The lower half of a robot's pull-out bin keeps 180 ml of dust apart from 250 ml of water, lets the owner see both, and carries the mop; 100,000 a year. With x forward from the midpoint between the wheels and z up from the floor, its bay runs from x -60.5 back to the robot's 167.5 mm radius and 127.5 mm to each side, its front corners cut off from (-60.5, ±88) to (-92, ±127.5), on rails at z 16.8; a cover closes it at z 49, and dirty air comes in at the front through 86 x 18 mm from z 23 to 41, and a flap closes this inlet from inside, hung on a 3 mm axle, 97.6 mm long, at x -64.8 and z 45.5. Below, a mop plate with its floor at z 4.2 has 3.05 mm pegs at x -72, y ±60, and hooks over a 2.2 mm floor at the rear, 162.6 degrees to each side, where the 14 mm wide clips of a lid above the cover also come down, to z 31; pumped water comes down at x -131.5 on the centre line, and a thumb latch on a 9 mm spring at x -152 sinks 3.7 mm from z 44.

Seeing the levels calls for a clear plastic, and the hooks and daily handling for a tough one: polycarbonate, moulded with 2.2 mm walls. The cover can be welded on if it is of the same material.

The dust chamber is 48.8 x 138 mm and 29.8 mm deep, about 195 ml. A 1.6 mm wall parts it from the water, which fills the rest: some 105 cm² to the same depth, or about 300 ml.

At the rear a notch makes room for the latch, with a ring that centres its spring and a lip below for the fingers. Channels beside it take the clips and the mop plate's hooks.

A standpipe passes through the tank and ends at z 8, so pumped water reaches the mop without mixing with the store. Two sockets with 3.1 mm holes locate the mop plate. Everything draws up or down except the dust inlet, which one slide forms.

The part in CadQuery (millimetres):

```python
"""Bin tub."""

import math

import cadquery as cq

WALL = 2.2
THIN = 1.6
DRAFT = 0.6
RADIUS = 167.5
THROAT_Y = 43
INLET_Z = (23, 41)
BIN_FRONT, BIN_HALF, BIN_CORNER, BIN_Z = -61, 127, (-92, 88), (17, 49, 59, 66.7)
CLIP_ANGLE, LATCH_HALF, LATCH_X, LATCH_Z, LATCH_TRAVEL = 162.6, 34, -142.3, 44, 3.7
LATCH_SPRING = (-152, 0)
DUST = (-112, -63.2, -69, 69)
FLAP_AXIS = (-64.8, 45.5)
BARBS = [(-124.5, 0), (-131.5, 0)]
MOP_PEGS = [(-72, 60), (-72, -60)]


def spread(height):
    """How far a drafted wall leans over a height."""
    return height * math.tan(math.radians(DRAFT))


def discs(points, d, start, end, draft=DRAFT):
    """Round pegs, d wide at start and narrower toward end."""
    return (
        cq.Workplane("XY", origin=(0, 0, start))
        .pushPoints(points)
        .circle(d / 2)
        .extrude(end - start, taper=draft)
    )


def rect(x0, x1, y0, y1, start, end, draft=DRAFT):
    """A block that has its full size at start and narrows toward end."""
    return (
        cq.Workplane("XY", origin=((x0 + x1) / 2, (y0 + y1) / 2, start))
        .rect(x1 - x0, y1 - y0)
        .extrude(end - start, taper=draft)
    )


def bin_block(inset, start, end):
    """The bin's outline, in the bay and within the robot's round back."""
    bay = cq.Workplane("XY", origin=(0, 0, start)).polyline([
        (BIN_FRONT, BIN_CORNER[1]),
        (BIN_CORNER[0], BIN_HALF),
        (-190, BIN_HALF),
        (-190, -BIN_HALF),
        (BIN_CORNER[0], -BIN_HALF),
        (BIN_FRONT, -BIN_CORNER[1]),
    ]).close()
    if inset:
        bay = bay.offset2D(-inset, "intersection")
    return bay.extrude(end - start, taper=DRAFT).intersect(
        discs([(0, 0)], 2 * (RADIUS - 0.5 - inset), start, end)
    )


def clip_channels(depth, half, start, end, draft=DRAFT):
    """The channels for the lid's clips; they take the mop plate's hooks too."""
    channel = rect(depth, 175, -half, half, start, end, draft)
    return channel.rotate((0, 0, 0), (0, 0, 1), CLIP_ANGLE).union(
        channel.rotate((0, 0, 0), (0, 0, 1), -CLIP_ANGLE)
    )


def latch_notch(front, by, start, end):
    return rect(-175, front + by, -LATCH_HALF - by, LATCH_HALF + by, start, end)


low, top = BIN_Z[:2]
floor = low + WALL

# the water tank goes round the dust box, the latch and the clips, whose walls thicken toward the floor
lean = spread(top - floor)
water = (
    bin_block(WALL, top, floor)
    .cut(rect(DUST[0] - THIN - lean, 0, DUST[2] - THIN - lean, DUST[3] + THIN + lean, floor, top))
    .cut(latch_notch(LATCH_X + 4.3, THIN + lean, floor, top))
    .cut(clip_channels(160.2 - lean, 14.2 + lean, floor, top))
    .cut(rect(-175, -155 + lean, -45 - lean, 45 + lean, floor, top))
)
dust = (
    cq.Workplane("XY", origin=((DUST[0] + DUST[1]) / 2, (DUST[2] + DUST[3]) / 2, top))
    .placeSketch(cq.Sketch().rect(DUST[1] - DUST[0], DUST[3] - DUST[2]).vertices().fillet(3))
    .extrude(floor - top, taper=DRAFT)
)
latch = latch_notch(LATCH_X + 4.3, 0, top, floor).intersect(
    discs([(0, 0)], 2 * (RADIUS - 0.5 - WALL), top, floor)
)

part = (
    bin_block(0, top, low)
    .cut(water)
    .cut(dust)
    .cut(latch)
    .cut(clip_channels(162.6, 12, top, floor))
    .cut(clip_channels(164.2, 11.6, low - 1, floor, 0))
    .cut(latch_notch(-155, -0.3, top, LATCH_Z - LATCH_TRAVEL))
)

# the grip
grip = (
    latch_notch(-155, 0, low + 1, 6)
    .intersect(discs([(0, 0)], 2 * (RADIUS - 0.5 - 0.4), low + 1, 6))
    .cut(discs([(0, 0)], 2 * (RADIUS - 0.5 - 2.4 + spread(low + 1 - 6)), 6, low + 1))
)
part = part.union(grip)

for y0, y1 in ((46.4, 49), (-49, -46.4)):
    part = part.union(rect(FLAP_AXIS[0] - 5, BIN_FRONT - 1, y0, y1, floor - 1, top))

spring_seat = discs([LATCH_SPRING], 7.4, floor - 1, top).cut(
    discs([LATCH_SPRING], 4.4 + 2 * spread(top - floor + 1), top, floor - 1)
)
part = (
    part.union(discs([BARBS[1]], 6.4, floor - 1, top))
    .union(spring_seat)
    .cut(discs([LATCH_SPRING], 9, top, floor + 8, 0))
)

# the flap's seat
part = part.union(
    rect(FLAP_AXIS[0] + 0.36, BIN_FRONT - 1, -45.2, 45.2, floor - 1, INLET_Z[1] + 2)
)

part = part.union(discs([BARBS[1]], 5.4, low + 1, 8)).union(discs(MOP_PEGS, 6, low + 1, 8))

for y in (47.7, -47.7):
    part = part.cut(
        rect(FLAP_AXIS[0] - 1.7, FLAP_AXIS[0] + 1.7, y - 1.5, y + 1.5, top, FLAP_AXIS[1] - 1.55)
    )

# the way from the roller to the bin
inlet = (
    cq.Workplane("YZ", origin=(BIN_FRONT + 1, 0, sum(INLET_Z) / 2))
    .placeSketch(cq.Sketch().rect(2 * THROAT_Y, INLET_Z[1] - INLET_Z[0]).vertices().fillet(1.5))
    .extrude(-5.4, taper=DRAFT)
)
part = (
    part.cut(inlet)
    .cut(discs(MOP_PEGS, 3.1, 8, low))
    .cut(discs([BARBS[1]], 3, 8, floor + 11))
    .cut(discs([BARBS[1]], 3, top, floor + 10))
)

result = part
```
